- Slow wheel of a model servo's gear train; passes its torque to a steel pinion on the same axis.
- Driver: 10 teeth, module 0.4, 25 degrees, shift +0.2, at 9 mm. Reduction 3.5 to 1, with 0.05 mm of backlash to be taken here.
- Heights from this wheel's underside. The pinion's spigot enters from below and ends at 1.7. It has 11 stub teeth, 5.2 mm over the tips and 4.45 mm at the roots.
- A fixed bush, 3 mm across, comes down the axis to 1.85, in a boss 5.4 mm across that ends at 2.15.
- The output shaft, 6.7 mm across, stands 11 mm from the axis. Another gear turns 0.5 mm below.
- 0.38 N m at stall, about 250 rpm.
- Quantity 30,000 yearly.

Thirty-five teeth with a shift of -0.2 give the ratio on 9 mm centres. The tip radius of 7.32 mm passes the output shaft with 0.33 mm to spare.

The load is 0.38 / 0.007 = 54 N on a tooth. The tooth is 0.83 mm thick at the root and its load acts 0.85 mm above that, which makes the form factor 0.83 x 0.83 / (6 x 0.85 x 0.4) = 0.34. A 2.4 mm face then gives 54 / (2.4 x 0.4 x 0.34) = 165 MPa at the root, against about 310 for brass at yield. A face of 1.5 mm would reach 265 MPa, too near yield for a gear that also takes the knocks on the servo's output, so the rim has to be taller than the space under the boss.

A recess in the top, 10.5 mm across and 0.9 deep, solves that: bush and boss reach down into it while the teeth keep their full height. The 1.5 mm web that remains is broached to the 11 stub teeth and pressed on. It is turned from bar, then hobbed.

The part in FreeCAD (millimetres):

```python
"""Third wheel, drawn upside down: its top face, with the recess, lies at z = 0 and its underside at z = 2.4."""

import math

import FreeCAD as App
import Part
from FreeCAD import Vector


class Stage:
    def __init__(self, module, pinion, wheel, shift, angle, backlash):
        self.module = module
        self.pinion = pinion
        self.wheel = wheel
        self.shift = shift
        self.angle = angle
        self.backlash = backlash


class Gear:
    def __init__(self, module, teeth, shift, angle, backlash):
        self.module = module
        self.teeth = teeth
        self.shift = shift
        self.angle = angle
        self.backlash = backlash


STAGE_3 = Stage(0.4, 10, 35, 0.2, 25, (0.01, 0.05))
STAGE_4 = Stage(0.5, 11, 33, 0.2, 25, (0.015, 0.015))
TOOTH_CHAMFER = 0.15
STUB_HEIGHT = 0.4  # teeth left on a pinion's spigot, above the root
STUB_CLEAR = 0.15  # the wheel's hole keeps off the pinion's roots
STUB_PRESS = 0.04  # across the stub teeth


def pinion_of(stage):
    return Gear(stage.module, stage.pinion, stage.shift, stage.angle, stage.backlash[0])


def wheel_of(stage):
    return Gear(stage.module, stage.wheel, -stage.shift, stage.angle, stage.backlash[1])


WHEEL_3_FACE = 2.4
WHEEL_3_RECESS = (10.5, 0.9)  # on top; the bush reaches down into it


def turned(points):
    """A half section (radius, height), revolved about z."""
    # drawn on -x, where a tooth gap takes away the seam of the rim
    corners = [Vector(-r, 0, z) for r, z in points]
    section = Part.Face(Part.makePolygon(corners + corners[:1]))
    return section.revolve(Vector(0, 0, 0), Vector(0, 0, 1), 360)


def tip_radius(gear):
    return gear.module * (gear.teeth / 2 + 1 + gear.shift)


def root_radius(gear):
    return gear.module * (gear.teeth / 2 - 1.25 + gear.shift)


def base_radius(gear):
    return gear.module * gear.teeth / 2 * math.cos(math.radians(gear.angle))


def stub_radius(gear):
    return round(root_radius(gear) + STUB_HEIGHT, 1)


def pilot_diameter(gear):
    """The drilled hole in the wheel that takes this pinion."""
    return round(2 * (root_radius(gear) + STUB_CLEAR) - 0.1, 1)


def half_tooth(gear, radius, thinner=0):
    """Half the angle that an involute tooth takes at a radius."""
    alpha = math.radians(gear.angle)
    there = math.acos(min(1, base_radius(gear) / radius))
    thick = gear.module * (math.pi / 2 + 2 * gear.shift * math.tan(alpha)) - gear.backlash - thinner
    return thick / (gear.module * gear.teeth) + math.tan(alpha) - alpha - math.tan(there) + there


def polar(radius, angle):
    return Vector(radius * math.cos(angle), radius * math.sin(angle), 0)


def tooth_gaps(gear, face):
    """The gaps between the teeth; a tooth stands on +x."""
    module, teeth = gear.module, gear.teeth
    root, tip, middle = root_radius(gear), tip_radius(gear) + 0.02, math.pi / teeth
    start = max(root, base_radius(gear))
    radii = [start + (tip - start) * k / 4 for k in range(5)]
    foot = middle - half_tooth(gear, start)
    edges = [Part.Arc(polar(root, -foot), Vector(root, 0, 0), polar(root, foot)).toShape()]
    for way in (-1, 1):
        flank = [polar(r, way * (middle - half_tooth(gear, r))) for r in radii]
        curve = Part.BSplineCurve()
        curve.interpolate(flank)
        edges.append(curve.toShape())
        edges.append(Part.makeLine(flank[-1], Vector(tip + module, 0, 0)))
        if root < start:
            edges.append(Part.makeLine(polar(root, way * foot), flank[0]))
    outline = Part.Wire(Part.sortEdges(edges)[0])
    gap = Part.Face(outline).extrude(Vector(0, 0, face))
    return [gap.rotated(Vector(0, 0, 0), Vector(0, 0, 1), (k + 0.5) * 360 / teeth) for k in range(teeth)]


def stub_outline(gear):
    """The broached hole that grips a pinion's stub teeth."""
    inner, outer = root_radius(gear) + STUB_CLEAR, stub_radius(gear) - STUB_PRESS / 2
    side = [(r, half_tooth(gear, r, STUB_PRESS)) for r in (inner, (inner + outer) / 2, outer)]
    tooth = [(r, -a) for r, a in side] + side[::-1]
    return [polar(r, a + 2 * math.pi * k / gear.teeth) for k in range(gear.teeth) for r, a in tooth]


def rim(gear, z0, z1):
    """The outside of a toothed blank, chamfered at both faces."""
    r, c = tip_radius(gear), TOOTH_CHAMFER
    return [(r - c, z0), (r, z0 + c), (r, z1 - c), (r - c, z1)]


def wheel(section, gear, face, pinion):
    part = turned(section).cut(tooth_gaps(gear, face))
    stub = stub_outline(pinion)
    broached = Part.Face(Part.makePolygon(stub + stub[:1]))
    return part.cut(broached.extrude(Vector(0, 0, max(z for _, z in section))))


gear = wheel_of(STAGE_3)
face = WHEEL_3_FACE
recess = WHEEL_3_RECESS
pinion = pinion_of(STAGE_4)

hole, (across, depth) = pilot_diameter(pinion) / 2, recess

result = wheel([(hole, depth), (across / 2, depth), (across / 2, 0), *rim(gear, 0, face), (hole, face)], gear, face, pinion)
Part.show(result)
```
